To meet the index fingertip, a robotic thumb must open well behind straight at its base. This is its inner link. Datum: the base bolt, z toward the tip, palm at −y.

- Base: an M3 bolt across a fork 16.5 mm wide, with an 8.3 mm slot, a nose of 8 mm radius and a floor 7.4 mm below the bolt.
- Travel: from a firm stop 35° behind straight to 60° ahead of it.
- Outer link: a tongue 7.8 mm wide on an M3 bolt at z = 28.5, y = 0.5, with its face 6.3 mm in front of that bolt and its stop heel 6.9 mm below it. Its shoulders turn round a nose of 7.5 mm radius.
- A 0.5 mm nylon line passes 6.5 mm in front of the base bolt and 3.6 mm in front of the outer one, pulling 45 N at a stall.
- A rubber band over the back of each joint opens it.
- 20 N pushes the thumb tip backwards, 56 mm from the base bolt.
- Twenty a year, indoors.

The stop decides this link. I turn the heel and the band's post 35° about the bolt, so that the heel meets the fork's floor only when the thumb is 35° behind straight. The band's notch then has to reach into the back of the link. The palm-side shoulder wraps 28° round the fork.

On the stop, 20 N × 56 mm is 1.1 N m. The heel's middle is 3.4 mm from the bolt, so it carries 330 N on 25 mm², about 13 MPa. PETG bears that, printed on its back with the layers along the thumb. The turned heel stands 1 mm out behind the back, so the back is printed on support of that height.

The tongue is 7.8 mm wide. Shoulders and tongue stand 0.6 mm clear of the fork's nose and floor, so the line's pull rests on the bolt. The line lies on a pulley groove at 6.5 mm and passes behind a 4 mm lip. The outer end is a fork with seats for an M3x14 screw and nut, and the front has a shallow recess for a grip pad.

CAD program (CadQuery, mm):

```python
"""Thumb proximal phalanx."""

import cadquery as cq
from math import asin, atan2, cos, hypot, pi, radians, sin

NUT_POCKET_AF, NUT_POCKET_H = 5.7, 2.5
PIVOT_D = 3.3
HEAD_BORE_D = 6
FINGER_W, EDGE_R = 16.5, 3.5
BASE_R = 8
MID_R = 7.5
THUMB_PROXIMAL_L = 28.5
TONGUE_W, FORK_W, PULLEY_W, SLOT_W = 7.8, 8.3, 5, 2
HINGE_GAP = 0.6  # at a fork's nose and floor; wider than the pivot's play, so that the tendon's pull rests on the bolt
SHOULDER_GAP, SHOULDER_R, SHOULDER_WRAP = HINGE_GAP, 2.4, 4.5
FRONT_IN = 1.2  # the tongue's face, inside the hinge's radius
FLOOR_IN = FRONT_IN - HINGE_GAP  # the fork's floor, likewise
TENDON_D, PULLEY_WALL = 0.5, 1.7
END_LEVER = PIVOT_D / 2 + PULLEY_WALL + TENDON_D / 2
BASE_LEVER, BASE_LIP_AT, BASE_OPENS, BASE_WRAP = 6.5, 45, 35, 28
LIP_R, THROAT, FLARE = 4, 1.4, 1.2  # the tunnel behind the lip widens toward the next fork
PAD_W = 8.3
PAD_DEPTH = 1.3
PAD_RIM = 1.2
PAD_BAR = 3
HINGE_HEAD_IN = 2.75
POST_W, POST_DROP, LIP, LIP_T = 3, 8.5, 0.7, 0.9
NOTCH_DEPTH, NOTCH_LANE, HEEL_LANE = 2.2, 1.8, 1.3


def block(xs, ys, zs):
    return (
        cq.Workplane("XY")
        .box(xs[1] - xs[0], ys[1] - ys[0], zs[1] - zs[0])
        .translate((sum(xs) / 2, sum(ys) / 2, sum(zs) / 2))
    )


def plate(points, width):
    """A side profile of (y, z) points, centred on the digit's middle plane."""
    return cq.Workplane("YZ").polyline(points).close().extrude(width / 2, both=True)


def bore(body, at, way, d, depth, lead):
    """A hole with a chamfered mouth."""
    body = body.cut(cq.Workplane(obj=cq.Solid.makeCylinder(d / 2, depth, cq.Vector(*at), cq.Vector(*way))))
    if lead:
        mouth = cq.Solid.makeCone(d / 2 + lead, d / 2, lead, cq.Vector(*at), cq.Vector(*way))
        body = body.cut(cq.Workplane(obj=mouth))
    return body


def nut_pocket(body, at, way, corner, depth=NUT_POCKET_H):
    """A hexagonal pocket for an ISO 4032 M3 nut, with a lead-in."""
    plane = cq.Plane(origin=at, xDir=corner, normal=way)
    across_corners = NUT_POCKET_AF / cos(pi / 6)
    mouth_corners = (NUT_POCKET_AF + 0.6) / cos(pi / 6)
    hexagon = cq.Workplane(plane).polygon(6, across_corners).extrude(depth)
    mouth = (
        cq.Workplane(plane)
        .polygon(6, mouth_corners)
        .workplane(offset=0.3)
        .polygon(6, across_corners)
        .loft(ruled=True)
    )
    return body.cut(hexagon).cut(mouth)


def turned(y, z, angle):
    """(y, z) of a point after a hinge has closed by that angle."""
    a = radians(angle)
    return y * cos(a) - z * sin(a), y * sin(a) + z * cos(a)


def heading(a, b):
    """The angle from +z toward +y of a taut line between two rounds (y, z, radius); it passes behind one whose radius is negative."""
    return atan2(b[0] - a[0], b[1] - a[1]) + asin((a[2] - b[2]) / hypot(b[0] - a[0], b[1] - a[1]))


def touch(round_, angle):
    """Where a line with that heading lies on a round."""
    y, z, radius = round_
    return y - radius * cos(angle), z + radius * sin(angle)


def lip_round(lever, lip_at):
    return *turned(TENDON_D / 2 - lever - THROAT - LIP_R, 0, -lip_at), -LIP_R - TENDON_D / 2


def tendon_slot(r, lever, lip_at, end, angle, flare):
    """The pulley groove, the throat behind the lip, and the tunnel that runs on to end with that heading."""
    groove, lip = lever - TENDON_D / 2, cq.Vector(*lip_round(lever, lip_at)[:2])
    back, throat, brow = cq.Vector(cos(angle), -sin(angle)), lip.normalized() * groove, lip - cq.Vector(0, LIP_R)
    return (
        cq.Workplane("YZ")
        .polyline([(brow.x, brow.y), (-2 * r, brow.y), (-2 * r, -r), (0, -r), (0, -groove)])
        .threePointArc((-groove, 0), (throat.x, throat.y))
        .radiusArc(lip + back * (LIP_R + THROAT), -LIP_R - THROAT)
        .polyline(
            [end + back * (THROAT - TENDON_D / 2), end - back * (TENDON_D / 2 + flare), lip + back * LIP_R],
            includeCurrent=True,
        )
        .radiusArc(brow, LIP_R)
        .close()
        .extrude(SLOT_W / 2, both=True)
    )


def band_post(back, z, way):
    """The round end of a post on a digit's back, with the lip that keeps the band on."""
    post = cq.Workplane("XZ", origin=(0, back, z)).circle(POST_W / 2).extrude(NOTCH_DEPTH + 0.5)
    lip = (
        cq.Workplane("XZ", origin=(0, back, z + way * LIP / 2))
        .slot2D(LIP + POST_W, POST_W, 90)
        .extrude(LIP_T)
    )
    return post.union(lip)


def tongue(body, r, opens, wrap):
    """The inner end of a phalanx: shoulders, tongue with its pulley, stop heel with the band's hook, and pivot hole."""
    shoulder, drum, floor, face = r + SHOULDER_GAP, r - NOTCH_DEPTH, r - FLOOR_IN, FRONT_IN - r
    half, root, step = FINGER_W / 2 + 0.1, shoulder + 0.5, POST_W / 2 + NOTCH_LANE
    body = body.cut(block((-half, half), (-2 * r, 2 * r), (-2 * r, SHOULDER_WRAP)))
    room = (
        cq.Workplane(cq.Plane(origin=(0, 0, 0), xDir=(1, 0, 0), normal=(0, *turned(-1, 0, wrap))))
        .polyline([(half, shoulder + SHOULDER_R), (half, 0), (-half, 0), (-half, shoulder + SHOULDER_R)])
        .radiusArc((SHOULDER_R - half, shoulder), -SHOULDER_R)
        .lineTo(half - SHOULDER_R, shoulder)
        .radiusArc((half, shoulder + SHOULDER_R), -SHOULDER_R)
        .close()
    )
    body = body.cut(room.extrude(2 * r))
    body = body.cut(room.toPending().revolve(90 + wrap, (0, 0, 0), (-1, 0, 0)))

    # the band's notch reaches into the back of the phalanx
    notch = [turned(y, z, opens) for y, z in ((drum, 0), (drum, step), (r, step))]
    body = body.cut(plate([notch[0], (2 * r, 0), turned(2 * r, step, opens), notch[1]], TONGUE_W))

    blade = (
        cq.Workplane("YZ")
        .circle(drum)
        .extrude(TONGUE_W / 2, both=True)
        .union(plate([(face, 0), (0, 0), *notch, (notch[-1][0], root), (face, root)], TONGUE_W))
    )
    pulley = plate([(0, 0), (-r, 0), (-r, -drum - r / 2), (0, 0.2 - drum)], PULLEY_W).intersect(
        cq.Workplane("YZ").circle(-face).extrude(PULLEY_W, both=True)
    )
    body = body.union(blade).union(pulley)

    # rests on the fork's floor when the joint is open
    heel = [(1, 0), (1, -floor), (drum, -floor), (r, -floor / 2), (r, 0)]
    stop = plate(heel, POST_W)
    for side in (1, -1):  # two more heels, outside the band's strands
        stop = stop.union(
            cq.Workplane("YZ", origin=(side * TONGUE_W / 2, 0, 0))
            .polyline(heel)
            .close()
            .extrude(-side * ((TONGUE_W - POST_W) / 2 - HEEL_LANE))
        )
    stop = stop.union(band_post(r, 0, 1))
    body = body.union(stop.rotate((0, 0, 0), (1, 0, 0), opens))
    for side in (1, -1):
        body = bore(body, (side * TONGUE_W / 2, 0, 0), (-side, 0, 0), PIVOT_D, TONGUE_W / 2, 0.3)
    return body


def fork(body, r, y, z):
    """The outer end of a piece: band notch, slot, and the seats of an M3x14 screw and its nut."""
    back, floor, post = y + r, z - r + FLOOR_IN, z - POST_DROP
    notch_w = POST_W + 2 * NOTCH_LANE
    notch = (
        cq.Workplane("XZ", origin=(0, back, (post + z) / 2))
        .slot2D(POST_DROP + notch_w, notch_w, 90)
        .rect(POST_W, POST_DROP)
        .extrude(NOTCH_DEPTH)
    )
    body = body.cut(notch).union(band_post(back, post, -1))
    body = body.cut(block((-FORK_W / 2, FORK_W / 2), (y - 2 * r, y + 2 * r), (floor, z + 2 * r)))
    body = bore(body, (-FINGER_W / 2, y, z), (1, 0, 0), PIVOT_D, FINGER_W, 0)
    body = bore(body, (-FINGER_W / 2, y, z), (1, 0, 0), HEAD_BORE_D, HINGE_HEAD_IN, 0.3)
    return nut_pocket(body, (FINGER_W / 2, y, z), (-1, 0, 0), (0, 1, 0))


def pad_recess(*face):
    """The shallow recess for a grip pad, along these (y, z) points of the palm side."""
    return plate([(y + PAD_DEPTH, z) for y, z in face] + [(y - 2, z) for y, z in reversed(face)], PAD_W)


length = THUMB_PROXIMAL_L

r0, r1 = BASE_R, MID_R
y = r0 - r1
taper = 2 * atan2(y, length)
root = (-r0 * cos(taper), r0 * sin(taper))

# A digit's side profile at full width, with both side faces rounded off.
link = (
    cq.Workplane("YZ")
    .moveTo(r0, 0)
    .lineTo(r0, length)
    .threePointArc(
        (y + r1 * sin(taper / 2), length + r1 * cos(taper / 2)),
        (y - r1 * cos(taper), length + r1 * sin(taper)),
    )
    .lineTo(*root)
    .threePointArc((0, -r0), (r0, 0))
    .close()
    .extrude(FINGER_W / 2, both=True)
    .faces("<X or >X")
    .edges()
    .fillet(EDGE_R)
)
link = tongue(link, r0, BASE_OPENS, BASE_WRAP)
link = fork(link, r1, y, length)

floor = length - r1 + FLOOR_IN
link = link.cut(
    pad_recess(*[(2 * y * z / length - r0, z) for z in (r0 + SHOULDER_GAP + PAD_RIM, floor - PAD_BAR)])
)

pulley = (y, length, END_LEVER)
angle = heading(lip_round(BASE_LEVER, BASE_LIP_AT), pulley)
link = link.cut(tendon_slot(r0, BASE_LEVER, BASE_LIP_AT, cq.Vector(*touch(pulley, angle)), angle, FLARE))

result = link
```
